The moving jaw of a pair of locking clamp pliers turns on this pin, through about 15° at each opening and 55° over all its settings, and loads it with 8.5 kN when locked. The jaw is 7 mm thick and runs between two cheeks, each 2.5 mm thick and 7.4 mm apart, 12.4 mm over their outsides; the holes can be made to suit the pin. It is fitted for good once those pieces are already hardened and plated, must not work loose in 20,000 lockings, and should not catch a glove. Oil is occasional, and the yearly number is 60,000.

Both cheeks support the pin, so it works in double shear. A 7 mm shank gives 8500 / (2 × 38.5) = 110 MPa, and the jaw bears on it with 8500 / (7 × 7) = 173 MPa, modest enough for a joint that is sometimes dry.

The pin has two opposed needs: a hard surface where the jaw turns, and an end soft enough to be set cold against finished parts. I cold head it from 23MnB4 and induction harden only the journal. The second head is formed at assembly, so no heat reaches the hardened jaw or its plating.

Both heads are 10.5 mm across and 2.2 mm high. The low dome leaves nothing to catch a glove, and each head overlaps its cheek by 1.7 mm all round. The shank spans the full 12.4 mm between them.

CAD program (OpenSCAD, mm):

```openscad
// Main rivet.

$fn = 96;

PLAY = 0.2; // on a rivet's shank, and on each side of a jaw
JAW_T = 7;
FRAME_T = 2.5;
GAP = JAW_T / 2 + PLAY; // half the room between the cheeks
CHEEK = GAP + FRAME_T;
MAIN_RIVET = [7, 10.5, 2.2, 2 * CHEEK];
RIVET_RIM = 0.3;

// As set, with a dome at each end.
module rivet(shank, head, high, grip) {
    top = grip / 2 + high;
    rim = grip / 2 + RIVET_RIM;
    rise = top - rim;
    dome = (pow(head / 2, 2) + pow(rise, 2)) / (2 * rise); // radius of the dome
    spread = asin(head / 2 / dome); // from the axis to the rim
    steps = 24;

    rotate_extrude()
        polygon([
            for (i = [0 : steps])
                let (a = spread * i / steps)
                [dome * sin(a), top - dome + dome * cos(a)],
            [head / 2, grip / 2],
            [shank / 2, grip / 2],
            [shank / 2, -grip / 2],
            [head / 2, -grip / 2],
            for (i = [steps : -1 : 0])
                let (a = spread * i / steps)
                [dome * sin(a), dome - top - dome * cos(a)]
        ]);
}

rivet(MAIN_RIVET[0], MAIN_RIVET[1], MAIN_RIVET[2], MAIN_RIVET[3]);
```
